Above the brake of a large robot joint, one part must hold a read head true to two magnetic rings, carry the drive board and cool it. z = 0 is the brake plate's top face; side port toward x.

- Brake plate: 78 H6 recess; M3 threads on an 85 mm circle at 30°, 155°, 205° and 330°.
- Brake, 68 mm across, up to z 11.5; rings, 34 mm across, up to z 24.5, the lower on the motor's shaft, which runs in the brake plate, the upper on the cable tube.
- A 17 × 26 × 5 mm bearing on the cable tube, from z 25.5.
- Read head: top at z 25.5, centred at y −21.5, one M3 thread, two 2 mm pegs 12 mm apart.
- Board: underside at z 34.5, held by M3 studs at x, y ±34. Its transistors, 1 mm high, hang from it in a row at y 26.5, over a 54 × 8 × 2.5 mm thermal pad.
- Leads of motor, brake and read head rise at the two y sides, bus wires at the x side.
- Housing bore: 116 mm.
- 1,500 a year.

The read head's gap to the upper ring depends on the tube's bearing, and its gap to the lower ring on the brake plate, so head and bearing belong in one piece, centred in that plate. It is a cup over the brake, turned from 6061-T6 bar so that pilot and bearing seat share an axis, then milled.

A 78 mm pilot, 2.2 mm deep, centres it in the brake plate. The skirt is 2 mm thick and the foot 3.2 mm. Holes in the roof above the foot's screws let a driver through, and their uneven angles let the cup on one way only.

The roof is 6 mm thick: it takes the bearing and the head's two peg holes, and spreads the transistors' heat. Four 7 mm bosses carry the board 3 mm above it. Pad and transistors are 3.5 mm high together, so the pad is squeezed by a fifth.

The roof is 106 mm across, with flats 43 mm from the axis on three sides, where wires rise past it. Two 24 mm windows in the skirt let the leads out.

The model, in CadQuery:

```python
"""Large encoder bracket. The brake plate's top face, z = 0 in the brief, lies at z 29.5 here."""

import math
import cadquery as cq

LEAD = 0.5  # lead-in chamfer
EDGE = 0.3  # chamfer of the outer edges
PRESS = 0.005  # a pressed journal's radius over its bore's
RING_HEIGHT = 5.5
SKIRT, FOOT, FOOT_PILOT, ROOF, WINDOW, BOSS_D = 2, 3.2, 2.2, 6, 24, 7  # encoder bracket
FOOT_ANGLES = 30, 155, 205, 330  # its screws, which let it on one way only
BOARD_GAP = 3
HEAD_DEPTH = 8
HEAD_PEGS = 12
HEAD_PEG_D = 2
SCREW = 3
CLEARANCE = 3.4
HEAD_D = 1.5 * SCREW + 1

# The joint's z runs along the axis toward the cap, x toward the side port, from where the two axes cross.
r = 62  # barrel
out = 61  # to the output end
pillar = 34  # half the square of the cap screws
race_h = 21
spline_h = 12
flex_h = 3
plate = 4
stack = 26
coil = 4
sleeve_r = 45.5
tube_bearing = (8.5, 13, 5)  # bore radius, outer radius, width
brake_h = 15
ring_r = 17
deck_r = 53  # brake plate, bracket and board
deck_flat = 43

race = -out + spline_h
flex = race + 1 + race_h
floor = flex + flex_h + plate
stack_end = floor + plate + 1 + coil + stack
sleeve = stack_end + coil + 4
brake = sleeve + plate - 1
plate_top = brake + 3.5
motor_ring = brake + brake_h + 1
output_ring = motor_ring + RING_HEIGHT + 1
roof = output_ring + RING_HEIGHT + 1
roof_top = roof + ROOF
head_seat = roof + 2.8
board = roof_top + BOARD_GAP
skirt_r = sleeve_r - 6.5
head_y = -ring_r - 0.5 - HEAD_DEPTH / 2

# A cup over the brake, centred in the brake plate. Its roof holds the cable tube's bearing
# and the read head to each other, and leads the board's heat away.
seat_r, width = tube_bearing[1] - PRESS, tube_bearing[2]
bore_r, low = skirt_r - SKIRT, plate_top - FOOT_PILOT
profile = [
    (bore_r, low),
    (skirt_r - EDGE, low), (skirt_r, low + EDGE),
    (skirt_r, plate_top),
    (sleeve_r - EDGE, plate_top), (sleeve_r, plate_top + EDGE),
    (sleeve_r, plate_top + FOOT), (skirt_r, plate_top + FOOT), (skirt_r, roof),  # waist
    (deck_r - EDGE, roof), (deck_r, roof + EDGE),
    (deck_r, roof_top),
    (seat_r - 1, roof_top), (seat_r - 1, roof + width),
    (seat_r, roof + width),
    (seat_r, roof + LEAD), (seat_r + LEAD, roof),
    (bore_r, roof),
]
part = cq.Workplane("XZ").polyline(profile).close().revolve(360, (0, 0), (0, 1))

# three flats past which the wires rise
flats = (
    cq.Workplane("XY", origin=(0, 0, roof))
    .rect(4 * r, 4 * r)
    .moveTo(deck_flat - r, 0)
    .rect(2 * r, 2 * deck_flat)
    .extrude(ROOF)
)
part = part.cut(flats)

# four bosses
bosses = (
    cq.Workplane("XY", origin=(0, 0, roof_top))
    .rarray(2 * pillar, 2 * pillar, 2, 2)
    .circle(BOSS_D / 2)
    .extrude(BOARD_GAP)
)
part = part.union(bosses)

# windows for the leads
windows = cq.Workplane("XY", origin=(0, 0, roof)).rect(WINDOW, 2 * r).extrude(brake - roof)
part = part.cut(windows)

# tapped holes for the cap screws
part = (
    part.copyWorkplane(cq.Workplane("XY", origin=(0, 0, board)))
    .rarray(2 * pillar, 2 * pillar, 2, 2)
    .hole(SCREW)
)

# read head: its screw and two pegs
top = cq.Workplane("XY", origin=(0, 0, roof_top))
part = (
    part.copyWorkplane(top)
    .pushPoints([(0, head_y)])
    .cboreHole(CLEARANCE, HEAD_D + 0.5, roof_top - head_seat)
)
part = (
    part.copyWorkplane(top)
    .pushPoints([(side * HEAD_PEGS / 2, head_y) for side in (-1, 1)])
    .hole(HEAD_PEG_D)
)

# for the foot's screws and their driver
foot_places = [
    ((sleeve_r - 3) * math.cos(math.radians(a)), (sleeve_r - 3) * math.sin(math.radians(a)))
    for a in FOOT_ANGLES
]
part = (
    part.copyWorkplane(top)
    .pushPoints(foot_places)
    .cboreHole(CLEARANCE, HEAD_D + 0.5, ROOF + 0.5)
)

result = part
```
